Inside a robot's hollow upper arm, a belt runs round a pulley that never turns; as the arm swings, the belt drives the elbow. Design that pulley. Heights count from the top of the arm's hub.
- Elbow pulley: 18 teeth. The elbow must turn twice as far as the arm.
- Belt: 3 mm pitch, 3GT profile, 6 mm wide, at heights 2 to 8. It is renewed from above with the pulley in place. An idler elsewhere guides it from both sides.
- Spindle: upright, with a press seat of 8.035 mm from height 0.5 to 10.5.
- Torque to hold: 0.64 N m, both ways, without slip.
- Room: radius 20 mm; lid at height 11.5.
- 300 units a year, one in each.

Twice the elbow's 18 teeth is 36. At 3 mm pitch that gives 33.6 mm outside diameter, and the belt's back runs at 18.1 mm radius, inside the 20 mm room.

Aluminium 6061-T6 is enough: the belt pulls only 0.64 / 0.0172 = 37 N. The blank is turned with a thick flange, which holds it while the grooves are milled and is then faced to 1 mm.

There is one flange, below, 37 mm across. An upper one would trap the belt, and the idler already guides it. The toothed face is 7 mm wide, so the belt has 0.5 mm on each side.

A 16 mm boss adds 2 mm on top. It brings the reamed 8 mm bore to the spindle seat's full 10 mm, for more grip, and still leaves 1 mm under the lid.

The part in CadQuery (millimetres):

```python
"""Fixed pulley. Its flange is below, so that the belt lifts off it; the idler's two flanges guide the belt. Here z = 0 is the flange's underside, at height 0.5 in the brief."""

import math
import cadquery as cq

SPINDLE = 8
BELT_PITCH = 3
BELT_TOOTH = 1.14
TOOTH_R, TIP_R = 0.85, 0.25                         # the belt's teeth fill the pulleys' grooves, without backlash
BIG_TEETH, PITCH_LINE = 36, 0.38
BIG_R = BIG_TEETH * BELT_PITCH / (2 * math.pi) - PITCH_LINE
PULLEY_FLANGE = 1
PULLEY_W = 7
BIG_FLANGE_R = 18.5
PULLEY_BOSS = (16, 2)                               # on top of this pulley: diameter and height
LEAD_IN = 0.3                                       # chamfer at the reamed hole's mouth


def polar(r, angle):
    return r * math.cos(math.radians(angle)), r * math.sin(math.radians(angle))


PULLEY_H = PULLEY_FLANGE + PULLEY_W


def pulley_groove(radius):
    """For the groove on the x axis: where one tooth tip's rounding meets the root, its middle, and where it meets the rim."""
    root, far, near = cq.Vector(radius - BELT_TOOTH + TOOTH_R, 0), radius - TIP_R, TOOTH_R + TIP_R
    x = (far ** 2 - near ** 2 + root.x ** 2) / (2 * root.x)
    tip = cq.Vector(x, math.sqrt(far ** 2 - x ** 2))
    flank, rim = root + (tip - root) * (TOOTH_R / near), tip * (radius / far)
    middle = tip + ((flank - tip) + (rim - tip)).normalized() * TIP_R
    return flank, middle, rim


def groove_point(point, side, angle):
    """A groove's point on the given side (-1 or 1), for the groove at this angle."""
    return polar(point.Length, angle + side * math.degrees(math.atan2(point.y, point.x)))


def toothed_rim(radius, count, z):
    flank, middle, rim = pulley_groove(radius)
    pitch = 360 / count
    outline = cq.Workplane("XY", origin=(0, 0, z)).moveTo(*groove_point(rim, -1, 0))
    for a in (pitch * k for k in range(count)):
        outline = (
            outline
            .threePointArc(groove_point(middle, -1, a), groove_point(flank, -1, a))
            .threePointArc(polar(radius - BELT_TOOTH, a), groove_point(flank, 1, a))
            .threePointArc(groove_point(middle, 1, a), groove_point(rim, 1, a))
            .threePointArc(polar(radius, a + pitch / 2), groove_point(rim, -1, a + pitch))
        )
    return outline.close().extrude(PULLEY_W)


flange = cq.Workplane("XY").circle(BIG_FLANGE_R).extrude(PULLEY_FLANGE)
boss = cq.Workplane("XY", origin=(0, 0, PULLEY_H)).circle(PULLEY_BOSS[0] / 2).extrude(PULLEY_BOSS[1])

result = (
    flange
    .union(toothed_rim(BIG_R, BIG_TEETH, PULLEY_FLANGE))
    .union(boss)
    .faces(">Z").workplane(origin=(0, 0, 0)).hole(SPINDLE)
    .faces("<Z").edges(cq.selectors.RadiusNthSelector(0)).chamfer(LEAD_IN)
)
```
